Oil vapour that strays upward from a diffusion pump's top jet has to be caught before it reaches the chamber. Design the cooled hood that does this. Datum: the pump's axis and the shoulder of a water-cooled copper stem above the jet, with depths counted downward.

Below its 16 mm shoulder the stem has a tip of 8.9 mm diameter, 3 mm long, and the hood hangs on that. The jet's tie rod ends at a depth of 8.2 mm. The jet's top is 56 mm across from a depth of 19 mm; it widens to a lip of 92 mm at a depth of 50 mm, where the vapour leaves downward. The pump's bore is 220 mm. Gas from the chamber must still pass outside the hood, through at least twice the 12,100 mm² of the opening above. The oil boils at about 200 °C, in high vacuum. 30 a year.

The hood works only if it is colder than the vapour, and all its cooling comes through the stem. Copper conducts that heat out to the rim, and it brazes to the copper stem. The shape is round and thin, so it is spun from 1.5 mm sheet, which at 30 a year needs only a simple former.

A flat top, 88 mm across inside, clears the tie rod by 6.7 mm. The skirt then widens to 116 mm at the rim, 52 mm further down. That puts the rim about 3 mm below the jet's lip and 12 mm outside it, so vapour that turns upward there meets cold metal.

Outside the rim, gas has π × (110² − 59.4²) = 26,900 mm², just over twice the opening above. The 9 mm hole fits the stem's tip, which stands 1.5 mm through the sheet for the brazing.

CAD program (build123d, mm):

```python
"""Cold cap. Hangs over the top jet, and catches the vapour that strays upward from its lip.
z = 0 is the underside of the flat top, 1.5 below the stem's shoulder; z points up."""

from build123d import *

Z = Vector(0, 0, 1)
COLD_CAP = (44, 58, 52)  # radius at the top and at the rim, depth
JET_T = 1.5
CLEAR = {3: 3.4, 4: 4.5, 5: 5.5, 6: 6.6, 8: 9, 10: 11, 12: 13}


def bent(points, t, plane=Plane.XY, r=None):
    """Section of a sheet that lies to the left of the line through points, with inside radius r (one thickness)."""
    r, line = r or t, [Vector(*p) for p in points]
    ways = [(b - a).normalized() for a, b in zip(line, line[1:])]
    lefts = [Z.cross(w) for w in ways]
    other = [p + (a + b) * (t / (1 + a.dot(b))) for p, a, b in zip(line, lefts[:1] + lefts, lefts + lefts[-1:])]
    with BuildSketch(plane) as sketch:
        Polygon(*[(p.X, p.Y) for p in line + other[::-1]], align=None)
        for k in range(1, len(line) - 1):
            inner, outer = (other[k], line[k]) if ways[k - 1].cross(ways[k]).Z > 0 else (line[k], other[k])
            fillet(sketch.vertices().sort_by_distance(inner)[0], r)
            fillet(sketch.vertices().sort_by_distance(outer)[0], r + t)
    return sketch.sketch


def cold_cap_section():
    top, rim, depth = COLD_CAP
    return bent([(CLEAR[8] / 2, 0), (top, 0), (rim, -depth)], JET_T, Plane.XZ, 6)


with BuildPart() as part:
    revolve(cold_cap_section(), Axis.Z)

result = part.part
```
